This lid closes the chest of a table-top robot, carries its head and power switch, and gives the rear hatch something to lock onto. Measure from the chest's top edge (z = 0), the mid-plane (x = 0) and the arm axis (y = 0, y rearward), in mm.
- Chest: outside x ±24, y −30.5 to 35; inside x ±22, front y −28.5. M2 screws come in at z −2.5, from the sides at y 4 and from the front at x ±19.8. Each side wall has two ribs inside, from x 18.8 to 22, at y −10 to −5 and 9 to 14; they rise from below to z −5.
- Back wall, y 32.6 to 35: a window x ±8, open at the top. Keep it free below z −12 for a USB plug.
- Hatch catch: a 4 mm peg at x 0, z −4.8, with a bit 3 wide reaching 4.6 from its axis. It enters bit up, turns 90 degrees and pulls on the face at y 32.6.
- Hatch lip: passes over the rear at z 2.3.
- Slide switch below: screws 15 apart at y 19, lever 2.8 square, 9 long, 3 travel.
- Head: M2 screws from below at x ±9, y −12.
- 50 a year.

Everything hangs from one 2 mm plate, which stays 0.3 mm under the hatch's lip. The lid is a PETG print that stands on its rear edge, so rails, switch pads and fins all start with 45 degree slopes and need no support.

Two rails, 4.4 mm thick and 4.8 mm deep, drop inside the chest with 0.2 mm of play at each side. They locate the lid and give the chest's screws something to bite.

A tab fills the top of the back window and ends at z −9.3, clear of the USB plug. Its keyhole is a 5 mm hole with a 4 mm slot above. Once the bit has turned sideways, it overlaps the tab by 4.6 − 2.5 = 2.1 mm.

The switch sits on pads 3.4 mm high. They allow pilots 5 mm deep without breaking through the top, and still leave the lever 3.6 mm proud of the lid. Two small fins stand on the top.

The model, in build123d:

```python
"""Lid. Here z counts from the ground, so the chest's top edge lies at LID_Z, not at 0."""

from functools import cache
from build123d import *

FIT = 0.2
GAP = 0.3
LEAD_IN = 0.3
PILOT = 1.6
CLEAR = 2.3
WALL = 2
CHEST_X = 24
CHEST_FRONT = -30.5
CHEST_BACK = 35
LID_Z = 156.3
CHEST_IN, LID_TOP, BACK_T = CHEST_X - WALL, LID_Z + WALL, 2.4
BACK_IN = CHEST_BACK - BACK_T
TOP_SCREW_Z = 153.8
LID_SCREW_X, LID_SCREW_Y, RAIL_X, RAIL_Z = 19.8, 4, 17.4, 151.5
WINDOW_X = 8
LID_TAB_Z = 147
FIN_X, FIN_T, FIN = 20, 1.6, [(12, 0), (16, 4), (18, 4), (22, 0)]
HEAD_SCREWS = [(-9, -12), (9, -12)]
SWITCH_Y = 19
SWITCH_BOSS = 3.4
SWITCH_PITCH = 15
SWITCH_THROW = 3
LEVER = 2.8
CATCH_Z = 151.5
PEG_D = 4
BIT_W = 3
BIT_L = 4.6
BIT_T = 2.6
X, Y, Z = Vector(1, 0, 0), Vector(0, 1, 0), Vector(0, 0, 1)
ADD = Mode.ADD
CUT = Mode.SUBTRACT
LOW, UP = (Align.MIN,) * 3, (Align.CENTER, Align.CENTER, Align.MIN)


def block(xs, ys, zs, mode=ADD):
    """A box between two values of x, of y and of z."""
    with Locations((min(xs), min(ys), min(zs))):
        Box(*(abs(b - a) for a, b in (xs, ys, zs)), align=LOW, mode=mode)


def both(half):
    return -half, half


def prism(axis, span, corners, mode=ADD):
    """An outline drawn across an axis, extruded along it over the span. A third number rounds that corner."""
    plane = {"x": Plane.YZ.offset(span[0]), "y": Plane.XZ.offset(-span[0]), "z": Plane.XY.offset(span[0])}[axis]
    with BuildSketch(plane) as outline:
        Polygon(*[c[:2] for c in corners], align=None)
        for u, v, radius in (c for c in corners if len(c) == 3):
            fillet(outline.vertices().sort_by_distance((u, v, 0))[0], radius)
    extrude(outline.sketch, span[1] - span[0], dir={"x": X, "y": Y, "z": Z}[axis], mode=mode)


def boss(at, way, d, length, mode=ADD):
    with Locations(Plane(at, z_dir=way)):
        Cylinder(d / 2, length, align=UP, mode=mode)


def bore(at, way, d, depth, lead=LEAD_IN):
    """A hole from a face inward, with a lead-in at its mouth."""
    boss(at, way, d, depth, CUT)
    if lead:
        with Locations(Plane(at, z_dir=way)):
            Cone(d / 2 + lead, d / 2, lead, align=UP, mode=CUT)


@cache
def make_lid():
    front = CHEST_FRONT + WALL + FIT
    with BuildPart() as lid:
        block(both(CHEST_X), (CHEST_FRONT, CHEST_BACK), (LID_Z, LID_TOP))
        block(both(WINDOW_X - FIT), (BACK_IN, CHEST_BACK), (LID_TAB_Z, LID_Z))
        for s in (1, -1):
            prism("x", (s * FIN_X, s * (FIN_X + FIN_T)), [(y, LID_TOP + z) for y, z in FIN])
            # rails that locate the lid and take its screws
            prism("x", (s * RAIL_X, s * (CHEST_IN - FIT)), [(front, LID_Z), (front, RAIL_Z + 0.5), (front + 0.5, RAIL_Z), (LID_SCREW_Y + 3, RAIL_Z), (LID_SCREW_Y + 3 + LID_Z - RAIL_Z, LID_Z)])
            bore((s * LID_SCREW_X, front, TOP_SCREW_Z), Y, PILOT, 5, FIT)
            bore((s * (CHEST_IN - FIT), LID_SCREW_Y, TOP_SCREW_Z), -s * X, PILOT, CHEST_IN - FIT - RAIL_X, FIT)
            # pads for the switch
            prism("x", (s * (SWITCH_PITCH / 2 - 2.2), s * (SWITCH_PITCH / 2 + 2.2)), [(SWITCH_Y - 3, LID_Z), (SWITCH_Y - 3, LID_Z - SWITCH_BOSS), (SWITCH_Y + 3, LID_Z - SWITCH_BOSS), (SWITCH_Y + 3 + SWITCH_BOSS, LID_Z)])
            bore((s * SWITCH_PITCH / 2, SWITCH_Y, LID_Z - SWITCH_BOSS), Z, PILOT, SWITCH_BOSS + WALL - 0.4, FIT)
        block(both((LEVER + SWITCH_THROW) / 2 + GAP), (SWITCH_Y - LEVER / 2 - GAP, SWITCH_Y + LEVER / 2 + GAP), (LID_Z, LID_TOP), CUT)
        for x, y in HEAD_SCREWS:
            bore((x, y, LID_Z), Z, CLEAR, WALL, 0)
        # the catch's keyhole
        bore((0, CHEST_BACK, CATCH_Z), -Y, PEG_D + 1, BACK_T)
        block(both(BIT_W / 2 + 0.5), (BACK_IN - BIT_T - 1, CHEST_BACK), (CATCH_Z, CATCH_Z + BIT_L + 0.6), CUT)
    return lid.part


result = make_lid()
```
